This beam carries the moving gantry of a desktop laser engraver. Datum: centre of its front end; x right, y to the rear, z up.
- Four 24.1 mm wheels, with a 5 mm flat rim and 45° flanks, run along both sides at z = 0. Their axles stand at x = ±30. Gantry plates pass at z = ±11.
- Foot plates close the ends at y = 0 and 345. Each has 5.5 mm screw holes at x = ±10, z = 0, and holes for 2 mm spring pins, 10 long, at x = ±17.7, z = −7.7.
- A motor bracket grips both sides by M3 nuts for a 6 mm slot, at y = 13 and 37, and slides 3.8 forward.
- An M5 idler screw enters from below at y = 327.
- A 4.5 mm cable runs through the inside, above that screw.
- Load: 1.35 kg and 1.7 N·m of roll.
- 1,500 a year, used indoors.

Nearly everything asked for runs the full length, so I extrude the rail in 6063-T6, saw it to 345 mm and anodise it black.

The wheels fix the width. With 45° flanks, a wheel is 9 mm wide at a radius of 10.05. A 9 mm V mouth in a face 10 mm from the axle is therefore pressed by 0.05 mm, which gives a 40 mm rail. At 20 mm high it clears the plates by 1 mm above and below. The same side slots narrow to 6.4 mm and take the bracket's nuts, so the bracket can slide.

Two 4.2 mm cores at x = ±10 are tapped M5, 12 deep, for the feet. The pin holes lie in the solid lower corners and fix the roll, which the screws' clearance would not.

The middle is a hollow chamber for the cable. Its 1.6 mm floor would hold only two turns of M5 thread, so a 9 mm wide pad thickens it to 6.5 mm for the idler screw.

CAD program (build123d, mm):

```python
"""Base rail. Here z runs from the front end to the rear, y points up and x left."""

from build123d import *

UP = (Align.CENTER, Align.CENTER, Align.MIN)
GRID = 20
RAIL_W = 40
RAIL_L = 345
SLOT_V, SLOT_GAP, SLOT_LIP, SLOT_ROOM, SLOT_DEPTH = 9, 6.4, 1.6, 11, 6.5
WEB_RISE, CORE_BORE = 1.06, 4.2  # half a diagonal web, measured upright; screw port
LINE_W = 0.8
LINE_DEEP = 0.4
RAIL_LINES = 30
RAIL_FLOOR, RAIL_TAP = 6.5, 12  # pad for the idler screw; depth of the end threads
FOOT_PIN, FOOT_PINS = (2, 10, 0.4), [(-17.7, -7.7), (17.7, -7.7)]  # ISO 8752 pins in the rail's lower corners set the gantry level: diameter, length, wall; places
Y_IDLER_Y = 327


def outline(corners):
    """A flat shape through corners (x, y) or (x, y, radius)."""
    with BuildSketch() as shape:
        Polygon(*[c[:2] for c in corners], align=None)
        for x, y, radius in (c for c in corners if len(c) == 3):
            fillet(shape.vertices().sort_by_distance((x, y, 0))[0], radius)
    return shape.sketch


def about_y(half):
    return half + [(-x, *rest) for x, *rest in half[::-1] if x]


def about_x(half):
    return half + [(x, -y, *rest) for x, y, *rest in half[::-1] if y]


def slot_section(closed=False):
    """The V slot in the upper face of a 20 mm cell, or the chamber behind a closed face."""
    face, floor = GRID / 2, GRID / 2 - SLOT_DEPTH
    room = [(SLOT_ROOM / 2, face - SLOT_LIP, 0.4), (SLOT_ROOM / 2, SLOT_ROOM / 2 + WEB_RISE), (floor - WEB_RISE, floor)]
    mouth = [(SLOT_V / 2 + 1, face + 1), (SLOT_GAP / 2, face - (SLOT_V - SLOT_GAP) / 2), (SLOT_GAP / 2, face - SLOT_LIP)]
    return outline(about_y(room if closed else mouth + room))


def rail_section():
    core, top, corner = GRID / 2 - SLOT_DEPTH, GRID / 2 - SLOT_LIP, (GRID + SLOT_ROOM) / 2
    side = [(corner, top, 0.4), (corner, SLOT_ROOM / 2 + WEB_RISE), (GRID / 2 + core - WEB_RISE, core), (GRID / 2 - core, core, 1)]
    pad = [(SLOT_DEPTH - 2, -top, 0.5), (SLOT_DEPTH - 2, RAIL_FLOOR - GRID / 2, 0.5)]
    with BuildSketch() as section:
        RectangleRounded(RAIL_W, GRID, 1)
        add(outline(about_y(about_x(side) + pad)), mode=Mode.SUBTRACT)  # the laser cable runs in this chamber
        with PolarLocations(GRID / 2, 2):
            add(slot_section(), rotation=-90, mode=Mode.SUBTRACT)
            Circle(CORE_BORE / 2, mode=Mode.SUBTRACT)
        with GridLocations(RAIL_LINES, GRID, 2, 2):
            Rectangle(LINE_W, 2 * LINE_DEEP, mode=Mode.SUBTRACT)
    return section.sketch


with BuildPart() as rail:
    extrude(rail_section(), amount=RAIL_L)
    with Locations((0, 0, RAIL_TAP / 2), (0, 0, RAIL_L - RAIL_TAP / 2)), GridLocations(GRID, 0, 2, 1):
        Cylinder(5 / 2, RAIL_TAP, mode=Mode.SUBTRACT)  # M5 for the feet
    with Locations((0, 0, FOOT_PIN[1] / 2), (0, 0, RAIL_L - FOOT_PIN[1] / 2)), Locations(*FOOT_PINS):
        Cylinder(FOOT_PIN[0] / 2, FOOT_PIN[1], mode=Mode.SUBTRACT)
    with Locations(Plane((0, -GRID / 2, Y_IDLER_Y), z_dir=(0, 1, 0))):
        Cylinder(5 / 2, RAIL_FLOOR + 1, align=UP, mode=Mode.SUBTRACT)  # M5 for the idler

result = rail.part
```
